A 6 mm steel fork on a keyed shaft is too thin to take its torque from the key alone. Give it a hub that shares the load.

The shaft is 15 mm, with a 5 mm key that starts under the fork and runs 19 mm past its face. The fork has three 4 mm holes on a 12.5 mm radius, at 60°, 180° and 300° from the key. From the fork's face there are 21.8 mm to the side of a link that swings independently and must not be clamped. A cover plate on that link comes within 18 mm of the shaft's axis.

The torque reaches 40 N m in both directions before a clutch slips. It is damp in there. The run is 24 a year, two to a robot.

The hub's job is to add key length, so it fills the available space: 21.6 mm long, which leaves 0.2 mm to the moving link. Its 34 mm diameter turns inside the 18 mm radius and leaves 2.5 mm of metal outside the pin holes.

At 40 N m the key pushes with 5.3 kN. Its straight flank in fork and hub together is about 20 mm long and 2 mm high, so the pressure is about 130 MPa. Aluminium 6061-T6 bears that and saves weight over steel.

The three holes match the fork's. If the pins carried all the torque, each would take 40 / (3 × 0.0125) = 1.07 kN, which is 27 MPa in the aluminium over 10 mm of pin.

The piece is a plain turned ring. The keyway is broached right through, and the pin holes are reamed in a jig so that they line up with the fork.

The part in CadQuery (millimetres):

```python
"""Blade hub. Is pinned to the blade, and gives its key the length that the blade lacks."""

import cadquery as cq

SHAFT_D = 15
SLIP = 0.03
KEY_W = 5
KEY_TOP = 9.8
BLOCK_Y = 24.8
BLADE_T = 6
HUB_D, HUB_PIN_R = 34, 12.5

HUB_L = BLOCK_Y - BLADE_T / 2 - 0.2

keyway = cq.Workplane("XY").box(KEY_TOP, KEY_W, HUB_L, centered=(False, True, False))

hub = (
    cq.Workplane("XY")
    .circle(HUB_D / 2)
    .circle((SHAFT_D + SLIP) / 2)
    .extrude(HUB_L)
    .edges("%CIRCLE")
    .chamfer(0.3)
    .cut(keyway)
    .faces(">Z")
    .workplane(origin=(0, 0, HUB_L))
    .polarArray(HUB_PIN_R, 60, 360, 3)
    .hole(4)
)

result = hub
```
